In the cup of a prosthetic leg, four screw heads lie at the bottom of deep pockets. A foam pad is glued over the cup, and the end of the wearer's limb rests on it. Over an open pocket the foam would sink in and the wearer would feel the hole. Please design the piece that closes it.

Datum: the cup's underside, on the cup's axis.

- Pocket: upright, 8.2 across, its axis 41.8 from the cup's.
- Screw head: its top at z = 9.7; the piece may stand on it.
- Cup: flat at z = 10 out to radius 24, then rising in an arc of radius 22.5 about the point at radius 24, z = 32.5.

The limb presses with up to 1,154 N on the whole pad. The piece must lift out once the pad is off, to reach the screw. Sweat gets in. 400 a year.

A plain pin cut off square would leave a step in the steep flank, so the top has to follow the cup. I make it a cylinder, 7.8 across, with its upper end cut by the cup's own arc. The 0.2 mm of gap all round lets it drop in by hand. To lift it out is harder: its top lies flush with the cup or below it, and fingers find nothing to hold. So a 2.5 mm hole runs down its axis, 6 deep from the slope and tapped M3, and a long M3 screw run in by hand draws it out. The hole ends 3 mm above the plug's lower end. Its tapped mouth, seen from above, has less than a seventh of the pocket's area, and the foam spans it. The pad's glue must stay off the mouth, or it fills the thread.

It stands on the screw's head, which takes the limb's pressure, so it needs no ledge or glue of its own. From there it rises about 5 mm on the side toward the cup's axis and 14.3 on the outer side. That highest edge ends flat at z = 24. The slope also shows which way round it goes.

The lower edge has a chamfer of 0.6 to find the pocket. Sintered PA12 suits a small solid piece with a curved end, and sweat doesn't harm it. Many fit into one build, so it needs no tool.

The model, in CadQuery:

```python
"""Tie plug. It fills the pocket of a tie screw up to the cup's flank. Its origin is the middle of its lower end,
9.7 above the cup's underside and 41.8 from the cup's axis; +x points away from that axis."""

import cadquery as cq
from math import acos, cos, sin

BUTTON_HEAD = {3: (5.7, 1.65, 2), 4: (7.6, 2.2, 2.5), 5: (9.5, 2.75, 3)}  # ISO 7380: across, height, key
SLIDE_PLAY = 0.3  # a side, between printed faces that move
PUSH_PLAY = 0.2  # a side, between printed faces that are pushed together
LEAD_IN = 0.6
CRADLE_H = 28.5
CUP_FLOOR, CUP_FLOOR_R, CUP_FLANK_R = 10, 24, 22.5  # height and radius of the floor, radius of the flank
CUP_ARC = acos(1 - (CRADLE_H - CUP_FLOOR) / CUP_FLANK_R)
TIE_R = 41.8
TIE_SEAT = 7.5
TIE_POCKET_D = BUTTON_HEAD[4][0] + 2 * SLIDE_PLAY
PLUG_Z, PLUG_TOP = TIE_SEAT + BUTTON_HEAD[4][1], 24  # a plug stands on each head, flush with the cup
PULL_HOLE_D, PULL_HOLE_FLOOR = 2.5, 3  # tapped M3 after sintering, for a screw that draws the plug out: width, height of its floor


def cup(wall=0.0, beyond=1.0):
    """The hollow of the cup, less a wall; its flank runs on straight beyond the rim."""

    def flank(angle):
        r = CUP_FLANK_R - wall
        return CUP_FLOOR_R + r * sin(angle), CUP_FLOOR + CUP_FLANK_R - r * cos(angle)

    end = flank(CUP_ARC)
    rim = (end[0] + beyond * cos(CUP_ARC), end[1] + beyond * sin(CUP_ARC))
    return (
        cq.Workplane("XZ")
        .moveTo(0, CUP_FLOOR + wall)
        .lineTo(*flank(0))
        .threePointArc(flank(CUP_ARC / 2), end)
        .lineTo(*rim)
        .lineTo(0, rim[1])
        .close()
        .revolve(360, (0, 0), (0, 1))
    )


plug = (
    cq.Workplane("XY")
    .circle(TIE_POCKET_D / 2 - PUSH_PLAY)
    .extrude(PLUG_TOP - PLUG_Z)
    .faces("<Z")
    .edges()
    .chamfer(LEAD_IN)
)
plug = plug.cut(cup().rotate((0, 0, 0), (0, 0, 1), 180).translate((-TIE_R, 0, -PLUG_Z)))
pull_hole = (  # 6 deep from the slope
    cq.Workplane("XY", origin=(0, 0, PULL_HOLE_FLOOR)).circle(PULL_HOLE_D / 2).extrude(PLUG_TOP)
)

result = plug.cut(pull_hole)
```
